- Upper end of a small spray head on a drone; it closes the motor housing and carries the whole head. 400 a year.
- Datum: the head's axis, z = 0 at the housing's upper edge.
- Above: a bracket with a 10 mm bore, from z = 18 to 28, and a set screw from the side at z = 23.
- Below: a tube housing, 28 mm outside and 25 mm inside, with two 3.2 mm holes opposite each other at z = -3.5 for M3 screws. The motor's top is at z = -10.
- A 3 mm motor cable passes through in a 4.4 mm rubber seal with a 5.6 mm flange.
- About 0.15 kg hangs from it, and the motor's torque peaks at 0.035 N m.
- Rain and spray run down it, but the housing has to breathe.

Everything but the cable hole and screws is round, so this is a turned part in 6061-T6, drilled and tapped in a jig afterwards, then anodised.

The stem is 9.95 mm where it enters the bracket and 13 mm below, so a shoulder sets the height. Under it is a disc 30 mm across and 6 mm thick. That is 1 mm more than the housing all round, so water drips past the joint, which I leave unsealed for breathing. A 24.92 mm spigot goes 7 mm into the housing and stays 3 mm above the motor. Two radial M3 threads in it take the housing's screws.

The cable hole is at radius 9.4 mm. There the seal's flange just clears the stem, and the hole stays inside the spigot. It lies a quarter turn from the screws.

The model, in build123d:

```python
"""Atomizer cap. Its rim sheds rain past the joint, through which the motor housing (BARREL) breathes.

Here z = 0 lies 42 mm above the housing's upper edge: add 42 to a z of this program for the brief's z.
"""

from build123d import *

TOP = (Align.CENTER, Align.CENTER, Align.MAX)
PITCH = {3: 0.5, 4: 0.7, 5: 0.8, 6: 1}  # ISO 261 coarse threads
LEAD_IN = 0.4
HOLDER_H = 24
STEM_D, STEM_SEAT_D, STEM_TOP = 13, 10, -12
ATOM_CAP_D, ATOM_CAP_Z, ATOM_SPIGOT_Z = 30, (-42, -36), -49
BARREL_BORE = 25
ATOM_SCREW_Z = -45.5
ATOM_WIRE_R = 9.4
ATOM_WIRE_D = 4.4


def facing(point, way):
    """A place whose z points that way."""
    return Plane(point, z_dir=way).location


def drilled(d, depth):
    Cylinder(d / 2, depth, align=TOP, mode=Mode.SUBTRACT)


def tapped(d, depth):
    """A blind thread, with its core hole three pitches deeper."""
    drilled(d, depth)
    drilled(d - PITCH[d], depth + 3 * PITCH[d])


def turned(profile):
    """A round piece from its (radius, z) corners."""
    with BuildPart() as part:
        with BuildSketch(Plane.XZ):
            with BuildLine():
                Polyline(profile, close=True)
            make_face()
        revolve()
    return part.part


STEM_FIT, SPIGOT_FIT = STEM_SEAT_D - 0.05, BARREL_BORE - 0.08
ATOM_CAP_PROFILE = [(0, STEM_TOP), (STEM_FIT / 2 - LEAD_IN, STEM_TOP), (STEM_FIT / 2, STEM_TOP - LEAD_IN), (STEM_FIT / 2, -HOLDER_H), (STEM_D / 2, -HOLDER_H),
                    (STEM_D / 2, ATOM_CAP_Z[1]), (ATOM_CAP_D / 2 - LEAD_IN, ATOM_CAP_Z[1]), (ATOM_CAP_D / 2, ATOM_CAP_Z[1] - LEAD_IN), (ATOM_CAP_D / 2, ATOM_CAP_Z[0]),
                    (SPIGOT_FIT / 2, ATOM_CAP_Z[0]), (SPIGOT_FIT / 2, ATOM_SPIGOT_Z + LEAD_IN), (SPIGOT_FIT / 2 - LEAD_IN, ATOM_SPIGOT_Z), (0, ATOM_SPIGOT_Z)]
ATOM_THREAD = 5

with BuildPart() as cap:
    add(turned(ATOM_CAP_PROFILE))
    with Locations((ATOM_WIRE_R, 0, ATOM_CAP_Z[1])):
        drilled(ATOM_WIRE_D, ATOM_CAP_Z[1] - ATOM_SPIGOT_Z)
    with Locations([facing((0, s * SPIGOT_FIT / 2, ATOM_SCREW_Z), (0, s, 0)) for s in (1, -1)]):
        tapped(3, ATOM_THREAD + 1)

result = cap.part
```
